Two lift-off covers close the top of a small aircraft's pod, and they meet at a seam across it. We need a support under that seam that also takes one screw from each cover.

Measure x aft from the wing's root leading edge and z from the ground. The seam is at x -48. A flat deck lies below it with its top at z 408. At the seam the covers' inner face is about 83 mm either side of centre at deck level, and about 61 mm above the deck in the middle. The M3 cover screws stand on the centreline at x -82 and x -15, square to the skin. They are undone at every battery or camera change, so the threads must last.

Cables and hands pass under the support, so keep the middle open. Suction and weight on a cover come to about 5 N. Sixty a year.

The support has to follow a curved roof, stay open below and reach two screws 67 mm apart. An arch does that, and at 60 a year printing it in PA12 saves a tool.

The arch is 16 mm wide, so each cover's edge gets nearly 8 mm of bearing. It is about 4.8 mm deep, ample for 5 N. Its feet end flat, 0.1 mm above the deck, for a glue line.

Both screws lie beyond the arch's width. A rib 6 mm wide runs fore and aft under the roof and joins their two bosses to it. Each boss is 9 mm across with a 4 mm hole for a brass M3 insert, melted in, because threads cut in nylon would wear with repeated opening. The bosses stand square to the skin, as the screws do.

The model, in build123d:

```python
"""Front bridge."""

import math
from functools import cache
from build123d import *

BOND = 0.1  # glue line between cut or printed faces
SKIN_BOND = 0.18  # glue line on the free side and the rim of a formed skin
NOSE_X = -484
POD_END = 334
POD = ((-450, 27, 329, 388, 354), (-420, 38, 323, 406, 360), (-364, 54, 316, 432, 369), (-264, 70, 312, 462, 380), (-144, 80, 310, 475, 387), (-4, 88, 310, 467, 390),
       (116, 92, 310, 453, 391), (216, 94, 324, 434, 392), (276, 85, 349, 429, 397), (314, 66, 370, 427, 401), (POD_END, 45, 380, 426, 403))
POD_FULLNESS = (2.35, 3.1)  # above and below the widest line; 2 is an ellipse
POD_SKIN = 1.2
SEAM_Z = 408
SEAM_X = -48
COVER_SCREWS = ((-82, 0), (-15, 0), (223, 81), (223, -81))
BRIDGE_WIDE, BRIDGE_DEEP = 16, 5
DECK_TOP = SEAM_Z
sin = lambda degrees: math.sin(math.radians(degrees))
cos = lambda degrees: math.cos(math.radians(degrees))
BASED = (Align.CENTER, Align.CENTER, Align.MIN)


def block(xs, ys, zs, mode=Mode.ADD):
    """A box between the given limits."""
    with Locations((min(xs), min(ys), min(zs))):
        Box(abs(xs[1] - xs[0]), abs(ys[1] - ys[0]), abs(zs[1] - zs[0]), align=Align.MIN, mode=mode)


def post(d, z0, z1, mode=Mode.ADD):
    """A cylinder on the local z axis."""
    with Locations((0, 0, min(z0, z1))):
        Cylinder(d / 2, abs(z1 - z0), align=BASED, mode=mode)


def curve(points, closed=False):
    return Edge.make_spline([Vector(p) for p in points], periodic=closed, parameters=list(range(len(points) + closed)))


def oval(x, half, bottom, top, mid, fullness=(2, 2)):
    """A body's section across x."""
    points = []
    for k in range(24):
        across, up = sin(15 * k), -cos(15 * k)
        n = 2 + (fullness[up < 0] - 2) * abs(across) ** 0.7  # round at crown and keel, for draft
        r = (abs(across) ** n + abs(up) ** n) ** (-1 / n)
        points.append((x, half * r * across, mid + (top - mid if up > 0 else mid - bottom) * r * up))
    return Face(Wire([curve(points, closed=True)]))


def faired(rows, count):
    """Rows at even steps along curves that pass through the given ones and never overshoot them."""
    steps = [math.hypot(b[0] - a[0], max(abs(v - u) for u, v in zip(a[1:], b[1:]))) ** 0.5 for a, b in zip(rows, rows[1:])]
    rates = [[(v - u) / h for u, v in zip(a, b)] for a, b, h in zip(rows, rows[1:], steps)]
    slopes = [rates[0], *([2 * p * q / (p + q) if p * q > 0 else 0 for p, q in zip(a, b)] for a, b in zip(rates, rates[1:])), rates[-1]]
    out = []
    for i in range(count):
        s, k = i * sum(steps) / (count - 1), 0
        while k < len(steps) - 1 and s > steps[k]:
            s, k = s - steps[k], k + 1
        t, h = s / steps[k], steps[k]
        out.append([(1 + 2 * t) * (1 - t) ** 2 * a + t * (1 - t) ** 2 * h * p + t * t * (3 - 2 * t) * b + t * t * (t - 1) * h * q for a, b, p, q in zip(rows[k], rows[k + 1], slopes[k], slopes[k + 1])])
    return out


def inset_rows(rows, wall):
    """The same rows one wall further in."""
    out = []
    for k, row in enumerate(rows):
        a, b = rows[max(k - 1, 0)], rows[min(k + 1, len(rows) - 1)]
        step = [wall * math.hypot(1, (b[i] - a[i]) / (b[0] - a[0])) for i in (1, 2, 3)]
        out.append((row[0], row[1] - step[0], row[2] + step[1], row[3] - step[2], row[4]))
    return out


def lofted(rows, count=14, fullness=(2, 2), ahead=()):
    with BuildPart() as part:
        loft([oval(*row, fullness) for row in (*ahead, *faired(rows, count))])
    return part.part


@cache
def pod_body(inset=0):
    """The pod's outside, or the room that lies inset within it."""
    rows = inset_rows(POD, inset)
    x, half, bottom, top, mid = rows[0]
    tip = NOSE_X + inset
    nose = []
    for share in (0.1, 0.2, 0.3, 0.42, 0.55, 0.7, 0.85):
        run = share**2 * (0.75 + share / 4)
        line = mid - 7 * (1 - run)
        nose.append((tip + (x - tip) * run, half * share, line - (mid - bottom) * share, line + (top - mid) * share, line))
    return lofted(rows, 32, POD_FULLNESS, nose)


def pod_room():
    return pod_body(POD_SKIN + SKIN_BOND)


@cache
def cover_screw_places():
    """On the covers, z square to the skin."""
    hits = [max(pod_body().find_intersection_points(Axis((x, y, 0), (0, 0, 1))), key=lambda hit: hit[0].Z) for x, y in COVER_SCREWS]
    return [Plane(point, z_dir=normal if normal.Z > 0 else -normal).location for point, normal in hits]


def insert_places(screws):
    return [place * Pos(0, 0, -POD_SKIN - SKIN_BOND - 2 * BOND) for place in screws]


x = SEAM_X
screws = cover_screw_places()[:2]

places = insert_places(screws)
with BuildPart() as part:
    add(pod_room())
    block((x - BRIDGE_WIDE / 2, x + BRIDGE_WIDE / 2), (-100, 100), (DECK_TOP + BOND, 500), Mode.INTERSECT)
    add(pod_body(POD_SKIN + BRIDGE_DEEP), mode=Mode.SUBTRACT)
    ends = [place.position for place in places]
    if abs(ends[0].X - ends[1].X) > BRIDGE_WIDE:
        with BuildSketch(Plane.XZ):
            Polygon(*[(p.X, p.Z - drop) for p, drop in ((ends[0], 7), (ends[1], 7), (ends[1], 0.5), (ends[0], 0.5))], align=None)
        extrude(amount=3, both=True)
    with Locations(places):
        post(9, -7, -0.4)
        post(6, -1, 0)
        post(4, -5.5, 2, Mode.SUBTRACT)  # M3 heat-set insert
    split(bisect_by=Plane.XY.offset(DECK_TOP + BOND))

result = part.part
```
